An outdoor charger's socket body is clamped behind a slanted wall of the housing, and the hole it passes through must be watertight to IP65. Design that seal for 20,000 units a year and −20 to +50 °C.

Take the socket's axis as datum, with y toward the socket's flat side. The body's flange is 70 × 70 mm with 6 mm corner radii. Four round stops on it, 6.5 mm across at (±28, ±28), meet the wall and hold flange and wall 1.3 mm apart. One 3.5 mm screw runs through each stop; there are no others, and the flange is plastic, so keep the sealing force low. The screws go on through the wall, where a separate gasket on its outer side seals their holes.

From the flange rises the socket's neck: a circle of radius 28.7 mm with a flat at y = 21.7, and a 1.25 mm fillet at its root. The opening in the wall reaches up to 31.5 mm from the axis.

Four screws at the corners can't press a hard sheet evenly along the sides of a plastic flange. Closed-cell EPDM sponge seals with little force and takes up a slight bow. From 2 mm, the 1.3 mm gap squeezes it by 35%.

The shape is flat, so it is cut on a steel-rule die. The outside follows the flange, which leaves at least 3.5 mm of sponge beyond the edge of the wall's opening. The inside follows the neck but stands off by the fillet's 1.25 mm, because sponge riding up on the fillet would be pinched and would lift.

The four holes are 6.5 mm, the same as the stops. The stops then touch the wall directly and also locate the gasket during assembly. The narrowest web, between a hole and the outer edge, is 3.75 mm, wide enough to cut and handle without tearing.

The part in CadQuery (millimetres):

```python
"""Flange gasket."""

import math

import cadquery as cq

ROOT = 1.25
BOSS = 6.5
GASKET = 2
SOCKET_SCREWS = [(x, y) for x in (-28, 28) for y in (-28, 28)]
WELL_R = 25.9
WELL_FLAT = 18.9
BODY_WALL = 2.5
BODY_FLANGE = 70


def well(grow=0):
    """The Type 2 outline: a circle with a flat on top."""
    r = WELL_R + grow
    flat = WELL_FLAT + grow
    x = math.sqrt(r**2 - flat**2)
    return cq.Workplane("XY").moveTo(-x, flat).threePointArc((0, -r), (x, flat)).close()


result = (
    cq.Workplane("XY")
    .box(BODY_FLANGE, BODY_FLANGE, GASKET, centered=(True, True, False))
    .edges("|Z")
    .fillet(6)
    .faces(">Z")
    .workplane(origin=(0, 0, 0))
    .pushPoints(SOCKET_SCREWS)
    .hole(BOSS)
    .cut(well(BODY_WALL + 0.3 + ROOT).extrude(GASKET))
)
```
